A robot's wrist is turned one for one by a toothed belt from a motor higher up the forearm. Design the pulley on the motor; heights count outward from its output face.

- Output: a 40 mm round flange with six M2.5 × 18 screws on a 34 mm circle, the first at 30°; 4.5 mm under the heads.
- Belt: HTD, 5 mm pitch, 9 mm wide, 335 mm long, on centres of 92.5 mm. It runs from 9.75 to 18.75 mm, and is slipped on from outside after the pulley is fitted. The wrist's pulley stops it from wandering outward.
- The plate around it has an opening 42.8 mm wide, up to 6.9 mm.
- A cable guard lies at 20.5 mm.
- Leads pass through the middle in a rubber sleeve, 13 mm outside and 11 mm long.
- Peak torque 8 N m, reversing. Dry, indoors.
- Quantity: 120 a year.

The belt's length fixes the teeth: (335 − 2 × 92.5) / 5 = 30 on each pulley. The pitch diameter is then 47.7 mm, and 8 N m pulls 8 / 0.0239 = 335 N, shared by about 15 teeth.

Between the screws and the tooth grooves little metal remains. The 5 mm counterbores each lie behind a tooth, and leave 2 mm to the nearest grooves and 1.5 mm to the central recess, so I choose 7075-T6. The blank is turned from both ends and the grooves are milled. Sharp edges at the tooth tips would cut into the belt, so I round them to 0.45 mm, which leaves 0.7 mm of each tip for the belt to lie on.

A 42 mm hub passes the plate's opening. Its rim reaches 1 mm over the output flange and centres the pulley. Above the plate stands one 51 mm flange, on the inner side only, so that the belt slips on from outside. The teeth run from 9.5 to 20 mm, which leaves 0.5 mm under the guard.

The 13 mm bore is 14 mm long and takes the rubber sleeve. A 26 mm recess outside it gives the leads room to turn away.

The model, in CadQuery:

```python
"""Drive pulley. Flanged on the inner side. z points outward, and the output face lies at z = 32"""

import math
import cadquery as cq

CLEARANCE = {2: 2.4, 2.5: 2.9, 3: 3.4, 4: 4.5}
COUNTERBORE = {2: 4.3, 2.5: 5, 3: 6, 4: 7.5}
OUTPUT_GRIP = 4.5
FLANGE, OUT_CIRCLE, SCREW, COUNT = 40, 34, 2.5, 6
J6_FACE = 32
PULLEY_WEB = 46  # the floor of the pulley's recess
PIVOT_BORE = 13
TEETH = 30
BELT_PITCH = 5
BELT_X = (41.5, 51)
PULLEY_FLANGE = 51
PULLEY_D, GROOVE = round(TEETH * BELT_PITCH / math.pi - 1.14, 1), (2.2, 3.2)
TIP_ROUND = 0.45  # on the grooves' edges at the tooth tips, to spare the belt

(near, far), r, pilot, bore = BELT_X, PULLEY_D / 2, FLANGE / 2, PIVOT_BORE / 2
top = far + 1

pulley = (
    cq.Workplane("XZ")
    .polyline([
        (bore, J6_FACE + 0.4), (bore + 0.4, J6_FACE),
        (pilot, J6_FACE), (pilot, J6_FACE - 0.7), (pilot + 0.3, J6_FACE - 1),
        (pilot + 1, J6_FACE - 1), (pilot + 1, near - 1),
        (PULLEY_FLANGE / 2, near - 1), (PULLEY_FLANGE / 2, near),
        (r, near), (r, top),
        (13.5, top), (13, top - 0.5),
        (13, PULLEY_WEB), (bore + 1, PULLEY_WEB), (bore, PULLEY_WEB - 1),
    ])
    .close()
    .revolve(360, (0, 0), (0, 1))
)

# HTD 5M grooves
deep, wide = GROOVE
grooves = (
    cq.Workplane("XY", origin=(0, 0, near))
    .polarArray(r + (3 - deep) / 2, 0, 360, TEETH)
    .slot2D(deep + 3, wide)
    .extrude(top - near)
)
pulley = pulley.cut(grooves)
pulley = (
    pulley.edges("|Z")
    .filter(lambda e: abs(math.hypot(e.Center().x, e.Center().y) - r) < 0.01)
    .fillet(TIP_ROUND)
)

# counterbored screw holes on the output circle
result = (
    pulley.faces(">Z")
    .workplane(origin=(0, 0, top))
    .polarArray(OUT_CIRCLE / 2, 180 / COUNT, 360, COUNT)
    .cboreHole(CLEARANCE[SCREW], COUNTERBORE[SCREW], top - J6_FACE - OUTPUT_GRIP)
)
```
